- Job: the upper platform in a delivery drone's body. It carries the parachute canister and four radios, and closes the body against the covers.
- Datum: craft centre, x across, y lengthwise, mm.
- Below: eight posts with M3 threads at (±94, ±36) and (±40, ±98).
- Above: a canister base 120 across, with M4 threads on both axes, 49.5 from the centre. Radios 60 × 42 centred at (±42, ±128), each with M3 threads 22 either side in x.
- Two M8 cable sockets at (75, 37) and (−75, −37).
- Leads rise at y = ±80, within 28 of the centre line.
- Covers: outer corners at (±107.5, ±141), (±72, ±222), (±40, ±224), rounded 10, skin 1. They press a foam strip 5 wide onto the rim.
- Load: the canister kicks down with 183 N when it fires. Then two nylon cords tied to its floor stop its piston, and jerk it up with roughly 550 N.
- Open plugs lie close by; every gram counts. Salt air.
- 40 a year.

The deck must be flat, light and safe beside open plugs. I use 2 mm phenolic laminate, which insulates and doesn't corrode. With about 46,500 mm² of material left it weighs some 130 g; aluminium of the same thickness would weigh 250 g.

Routing cuts outline, holes and windows in one set-up without tooling, and only asks for rounded inside corners. The outline stays 0.5 mm inside the covers' skin. Twenty-one windows take out weight, and those at y = ±80 pass the leads. They leave a rim about 10 mm wide for the 5 mm foam.

Strips stay wherever something is screwed down. The canister's 4.5 mm holes lie 8 mm outside the central window, and the radios' holes sit between two windows with 5 to 6 mm beside them. Bending under the 183 N kick and under the jerk upward is to be tested. The 550 N is only an estimate: 70 g of piston and stem at 8 m/s bring 2.2 J into two cords of some 33 N/mm each.

The model, in CadQuery:

```python
"""Deck."""

from math import cos, radians, sin
import cadquery as cq

CLEARANCE = {3: 3.4, 4: 4.5}
SKIN = 1
WINDOW_R = 8
SIDE_SPACER, END_SPACER = (94, 36), (40, 98)
DECK_T, DECK_GAP = 2, 0.5
DECK_WINDOWS = [(0, 0, 78, 78), (79, 0, 26, 48), (73, 72, 42, 44), (0, 80, 56, 28), (42, 130, 30, 44), (0, 130, 24, 44), (83, 124, 22, 40), (0, 186, 124, 52)]
DECK_SOCKET_AT, DECK_SOCKET_D = (75, 37), 8  # one socket for each cover's leads
RADIO_SCREW_X = 22
RADIO_AT = (42, 128)
COVER_LEVELS = [(598, (107.5, 141), (72, 222), (40, 224)), (615, (107.5, 141), (72, 222), (40, 224)), (644, (107.5, 141), (72, 226), (34, 264)),
                (670, (100, 135), (66, 218), (30, 252)), (684, (84, 120), (54, 200), (24, 228))]  # height; shoulder, corner and beak in plan
COVER_R = 10
CHUTE_SCREW_SQUARE = 70


def polar(radius, angle):
    return radius * cos(radians(angle)), radius * sin(radians(angle))


def turned_by(point, angle):
    c, s = polar(1, angle)
    return point[0] * c - point[1] * s, point[0] * s + point[1] * c


def circle_of(diameter, count, first=0):
    return [polar(diameter / 2, first + 360 * k / count) for k in range(count)]


def corners(x, y):
    """The point and its mirror images in both axes, each once."""
    return sorted({(a * x, b * y) for a in (-1, 1) for b in (-1, 1)})


def all_round(quarter):
    """An outline from its quarter at +x, +y."""
    half = [*quarter, *((-x, y) for x, y in reversed(quarter))]
    return [*half, *((-x, -y) for x, y in half)]


SPACERS = corners(*SIDE_SPACER) + corners(*END_SPACER)
RADIOS = corners(*RADIO_AT)
RADIO_HOLES = [(x + side * RADIO_SCREW_X, y) for x, y in RADIOS for side in (-1, 1)]
CHUTE_SCREWS = circle_of(CHUTE_SCREW_SQUARE * 2 ** 0.5, 4)
DECK_SOCKET_HOLES = [turned_by(DECK_SOCKET_AT, angle) for angle in (0, 180)]  # rear, front

holes = {CLEARANCE[4]: CHUTE_SCREWS, CLEARANCE[3]: SPACERS + RADIO_HOLES, DECK_SOCKET_D + 0.2: DECK_SOCKET_HOLES}

height, *quarter = COVER_LEVELS[0]
inset = SKIN + DECK_GAP
part = (
    cq.Workplane("XY")
    .polyline(all_round(quarter))
    .close()
    .offset2D(-inset, "intersection")
    .extrude(DECK_T)
    .edges("|Z")
    .fillet(COVER_R - inset)
)

for x, y, width, length in DECK_WINDOWS:
    window = (
        cq.Workplane("XY")
        .rect(width, length)
        .extrude(DECK_T)
        .edges("|Z")
        .fillet(min(WINDOW_R, width / 2 - 1))
    )
    for cx, cy in corners(x, y):
        part = part.cut(window.translate((cx, cy, 0)))

for d, places in holes.items():
    part = part.cut(cq.Workplane("XY").pushPoints(places).circle(d / 2).extrude(DECK_T))

result = part
```
